One piece joins a toy robot's head, face and collar to its gearbox. Datum is the middle of the head's top: x across, y backward, z up.

- Gearbox: a tongue 8 mm wide, split at x = 0 between the gearbox's two halves, y 2.7 to 8.9, top at z = −11, tapering 0.6° at front and rear; the seat round it is at −16.2. Before it a sprung leaf (y −0.9 to 0.6) has a 0.45 mm barb facing forward, which catches at −11. The gearbox's two halves, 18.8 mm wide together, must be kept from spreading.
- Head: 3.05 mm sockets at (±7.2, −4), mouths at −11; a floor window with edges at x = ±7, y 0.6 to 8.6, catch face at −3.35.
- Face: 2.75 mm sockets, ribbed to 2.52 mm, at x = ±6, z = −17.6, entered from y = −7.4.
- Collar jaws: 3.45 mm bores at y = 4.5, z = −17.6, x 17.4 to 22.6, in 6.4 mm hubs, and 2.05 mm bores 5 mm ahead, x 19.8 to 22.7, which stop them turning. Beside the hubs the jaws begin at x = 19.8.

Everything pulls off below 20 N. 200,000 a year.

The face's and the jaws' axes share one height, z = −17.6. I part the mould there, and all six side pegs come out without slides. The piece is moulded in ABS, which takes the bending of its snaps.

The body is a hollow saddle. A socket with the tongue's own taper sits on the gearbox, and a slot in the roof takes the leaf's barb. Each half of the gearbox carries half the tongue, so the socket keeps the two together, with 0.05 mm of play at its top. Two cheeks reach down outside the gearbox, 0.3 mm clear on each side, and are only a second stop.

Two 3 mm posts locate the head and two hooks hold it. Each hook is 7.6 mm long and 1.2 mm thick and bends 0.35 mm: 1.5 × 1.2 × 0.35/7.6² = 1.1 % strain. A hole under each barb lets the core form it. The hook's face under the barb leans inward by 0.6°, from x = 6.9 at the catch to 6.82 at the roof, flush with the hole's edge. If it widened toward the root as the hook's other sides do, it would trap that core by 0.08 mm.

The jaws snap on split 3.4 mm pegs, with a 2 mm key pin beside each. The arms that carry them stand back round the slit, so the prongs are free to bend. The face's pegs are plain plugs, 4.2 mm long.

The model, in build123d:

```python
"""Neck. A saddle on the gearbox's tongue: posts and hooks for the head, pegs for face and collar."""

from math import atan2, cos, radians, tan
from build123d import *

WALL = 1.3
DRAFT, RIB_DRAFT = 1.0, 0.6
LEAD = 0.3  # lead-in on pegs, shafts and bores
SNUG = 0.05
SEAT = 1.6  # straight length of a push fit; the rest is relieved, and has draft
FLOAT = 0.2  # end float
BARB, BARB_W, BARB_BACK, SLIT = 0.38, 1.2, 55, 1.2  # split pegs
HOOK_T, HOOK_BARB, HOOK_NOSE, CREST = 1.2, 0.45, 1.5, 0.15  # snap hooks, with backs of 45 degrees
TONGUE = (4, 2.7, 8.9)
LATCH_Y = -0.9
LATCH_T = 1.5
RECESS = 3
HEAD_WINDOWS = [(-12.6, 20, 10), (4.6, 14, 8), (15.2, 14, 7.4)]  # y, width, length
POST_AT, POST_D, POST_L, SOCKET_END = (7.2, -4), 3, 5, -11
NECK, NECK_RIM = (11, -7.4, 10.6), -17.6  # half width, front, rear
NECK_ARM, NECK_ARM_Y, JAW_PEG_Y, JAW_PEG_D = (9.2, 2.2), 2.3, 4.5, 3.4
JAW_CATCH = 22.6
JAW_SLIT = 15.5
JAW_HUB = 6.4
KEY_R, KEY_D, KEY_END = 5, 2, 22.4  # the second pin that keeps a jaw from turning
NECK_MOUTH = -16.2  # the tongue's socket stands on the gearbox
CHEEK_Y, CHEEK_END = 2, -21  # cheeks outside the gearbox, 0.3 clear of each half; the socket holds the halves together
HEAD_HOOK_Y, HEAD_HOOK_W, HEAD_REBATE, HEAD_NOSE = 3.6, 4.4, 0.35, 1.25  # hooks in the head's middle window
FACE_PEG_X, FACE_PEG_D, FACE_PEG_L = 6, 2.6, 4.2
JAW_IN = 19.8
JAW_OUT = 24.4
HEAD_HOOK = Plane((HEAD_WINDOWS[1][1] / 2 - 2 * SNUG, HEAD_HOOK_Y, 0))
HEAD_CATCH = -RECESS - HEAD_REBATE - SNUG
ALONG_Y = Plane(origin=(0, 0, 0), x_dir=(0, 0, 1), z_dir=(0, 1, 0))
CUT, KEEP = Mode.SUBTRACT, Mode.INTERSECT


def rise(length, angle=DRAFT):
    return abs(length) * tan(radians(angle))


def rect(x0, x1, y0, y1, radius=0):
    return [(x0, y0, radius), (x1, y0, radius), (x1, y1, radius), (x0, y1, radius)]


def around(at, width, height, radius=0):
    return rect(at[0] - width / 2, at[0] + width / 2, at[1] - height / 2, at[1] + height / 2, radius)


def outline(points, plane=Plane.XY, z=0, inset=0):
    """A sketch of straight sides and round corners, moved in by inset."""
    corners = [Vector(p[0], p[1]) for p in points]
    sense = 1 if sum(a.cross(b).Z for a, b in zip(corners, corners[1:] + corners[:1])) > 0 else -1
    bends = []
    for k, corner in enumerate(corners):
        come, go = (corner - corners[k - 1]).normalized(), (corners[(k + 1) % len(corners)] - corner).normalized()
        turn = atan2(come.cross(go).Z, come.dot(go))
        inward = Vector(-come.Y - go.Y, come.X + go.X).normalized() * sense
        radius = points[k][2] and max(points[k][2] - (inset if turn * sense > 0 else -inset), 0.15)
        bends.append((corner + inward * inset / cos(turn / 2), radius * tan(abs(turn) / 2), come, go, abs(turn)))
    marks = []
    for k, (corner, reach, come, go, turn) in enumerate(bends):
        reach *= min(1, *(0.98 * (corner - other).length / (reach + far + 1e-9) for other, far, *_ in (bends[k - 1], bends[(k + 1) % len(bends)])))
        marks.append((corner - come * reach, corner + (go - come).normalized() * reach * tan(turn / 4), corner + go * reach))
    with BuildSketch(plane.offset(z)) as sketch:
        with BuildLine():
            for k, (start, middle, end) in enumerate(marks):
                Line(marks[k - 1][2], start)
                if points[k][2]:
                    ThreePointArc(start, middle, end)
        make_face()
    return sketch.sketch


def prism(points, z0, z1, plane=Plane.XY, inset=0, mode=Mode.ADD):
    extrude(outline(points, plane, z0, inset), z1 - z0, dir=plane.z_dir, mode=mode)


def stack(points, levels, plane=Plane.XY, mode=Mode.ADD):
    """An outline lofted through levels of (z, inset)."""
    loft([outline(points, plane, z, inset) for z, inset in levels], ruled=True, mode=mode)


def drafted(points, z0, z1, plane=Plane.XY, inset=0, draft=DRAFT, mode=Mode.ADD):
    """An outline drawn from z0 to z1, narrowing by the draft."""
    stack(points, [(z0, inset), (z1, inset + rise(z1 - z0, draft))], plane, mode)


def upright_plane(plane, at=(0, 0)):
    """The plane through at that holds that plane's x and its normal."""
    return Plane(plane.from_local_coords((*at, 0)), x_dir=plane.x_dir, z_dir=-plane.y_dir)


def turned(profile, at=(0, 0), plane=Plane.XY, mode=Mode.ADD):
    """A profile of (radius, z) revolved about the plane's normal through at."""
    side, ends = upright_plane(plane, at), [(0, profile[0][1]), *profile, (0, profile[-1][1])]
    revolve(outline([(r, z, 0) for r, z in ends], side), Axis(side.origin, plane.z_dir), mode=mode)


def peg(at, d, root, tip, plane=Plane.XY, draft=0):
    """A round peg with a lead-in."""
    back = LEAD if root > tip else -LEAD
    turned([(d / 2 + rise(tip - root, draft), root), (d / 2, tip + back), (d / 2 - LEAD, tip)], at, plane)


def plug(at, d, root, tip, plane=Plane.XY, straight=SEAT):
    """A push-fit peg: straight at its root, relieved and drafted beyond, so that only its seat grips."""
    out = 1 if tip > root else -1
    seat, relieved = root + out * straight, d / 2 - SNUG
    end = relieved - rise(tip - seat, RIB_DRAFT)
    turned([(d / 2, root), (d / 2, seat), (relieved, seat + out * LEAD), (end, tip - out * LEAD), (end - LEAD, tip)], at, plane)


def split_peg(at, d, root, slit, catch, tip, plane=Plane.XY, gap=SLIT, draft=0):
    """A peg, split along the plane's y from slit to tip. Each prong has a narrow barb, which needs a third of the slit to pass its hole."""
    r, crest = d / 2, catch + BARB / tan(radians(BARB_BACK))
    with BuildPart() as barbs:
        turned([(r, catch), (r + BARB, crest), (r + BARB, crest + CREST), (r - SNUG, tip - LEAD - SNUG)], at, plane)
        prism(around(at, 2 * d, BARB_W), catch, tip, plane, mode=KEEP)
    peg(at, d, root, tip, plane, draft)
    add(barbs.part)
    prism(rect(-gap / 2, gap / 2, slit, tip + gap, gap / 2 - SNUG), -d, d, upright_plane(plane, at), mode=CUT)


def hook_head(catch, nose=HOOK_NOSE, thickness=HOOK_T):
    """The outline of a hook above its catch, with the barb along x."""
    crest = catch + HOOK_BARB
    return [(0, catch, 0), (HOOK_BARB, crest, 0), (HOOK_BARB, crest + CREST, 0), (-2 * SNUG, catch + nose, 0), (-thickness, catch + nose, 0), (-thickness, catch, 0)]


def hook_window(root, catch, width):
    """The hole under a hook's barb, through which the mould's core rises."""
    lean = rise(catch - root, RIB_DRAFT)
    return rect(-lean, HOOK_T, -width / 2 - lean, width / 2 + lean)


def hook(plane, root, catch, width, nose=HOOK_NOSE):
    """A snap hook that stands on a wall, with its barb along the plane's x."""
    lean = rise(catch - root, RIB_DRAFT)
    foot = rect(-HOOK_T - lean, -lean, -width / 2 - lean, width / 2 + lean)  # under the barb the face leans in to the hole's edge, which frees the core
    loft([outline(rect(-HOOK_T, 0, -width / 2, width / 2), plane, catch), outline(foot, plane, root)], ruled=True)
    prism(hook_head(catch, nose), -width / 2, width / 2, upright_plane(plane))
    prism(hook_window(root, catch, width), root - WALL - FLOAT, root, plane, mode=CUT)


def neck_room():
    half, front, rear = NECK
    drafted(rect(WALL - half, half - WALL, front + WALL, rear + 2, 0.4), NECK_RIM, SOCKET_END - WALL)


def tongue_socket():
    """The hole for the gearbox's tongue, which has the same taper."""
    post, front, rear = TONGUE
    mouth = -SNUG / 2 - rise(SOCKET_END - NECK_MOUTH, RIB_DRAFT)
    with BuildPart() as hole:
        stack(rect(-post, post, front, rear), [(NECK_MOUTH, mouth - LEAD), (NECK_MOUTH + LEAD, mouth), (SOCKET_END, -SNUG / 2)])
    return hole.part


half, front, rear = NECK
post = TONGUE[0]
with BuildPart() as room:
    neck_room()
with BuildPart() as neck:
    drafted(rect(-half, half, front, rear, 1), NECK_RIM, SOCKET_END)
    add(room.part, mode=CUT)
    drafted(rect(half - WALL, half, CHEEK_Y, rear - 1), NECK_RIM, CHEEK_END)
    drafted(rect(-post, post, *TONGUE[1:]), SOCKET_END - WALL, NECK_MOUTH, inset=-WALL)
    add(tongue_socket(), mode=CUT)
    prism(rect(-post - FLOAT, post + FLOAT, LATCH_Y - SNUG, LATCH_Y + LATCH_T + HOOK_BARB + FLOAT), SOCKET_END - WALL, SOCKET_END, mode=CUT)
    plug(POST_AT, POST_D, SOCKET_END, SOCKET_END + POST_L)
    hook(HEAD_HOOK, SOCKET_END, HEAD_CATCH, HEAD_HOOK_W, HEAD_NOSE)
    step = JAW_PEG_Y - JAW_HUB / 2 - 2 * LEAD  # the arm stands back round the jaw's hub and the split peg, whose prongs must be free to bend
    y0, y1 = NECK_ARM_Y - NECK_ARM[0] / 2, NECK_ARM_Y + NECK_ARM[0] / 2
    arm = [(half - 1, y0, 0), (JAW_IN, y0, 0), (JAW_IN, step, 0), (JAW_SLIT, step, 0), (JAW_SLIT, y1, 0), (half - 1, y1, 0)]
    for up in (-1, 1):
        drafted(arm, NECK_RIM, NECK_RIM + up * NECK_ARM[1] / 2)
    split_peg((JAW_PEG_Y, NECK_RIM), JAW_PEG_D, JAW_SLIT - 1, JAW_SLIT, JAW_CATCH + SNUG, JAW_OUT, Plane.YZ)
    peg((JAW_PEG_Y - KEY_R, NECK_RIM), KEY_D, JAW_IN - 1, KEY_END, Plane.YZ)
    plug((NECK_RIM, FACE_PEG_X), FACE_PEG_D, front + 1, front - FACE_PEG_L, ALONG_Y, SEAT + 1)
    split(bisect_by=Plane.YZ)
    mirror(about=Plane.YZ)

result = neck.part
```
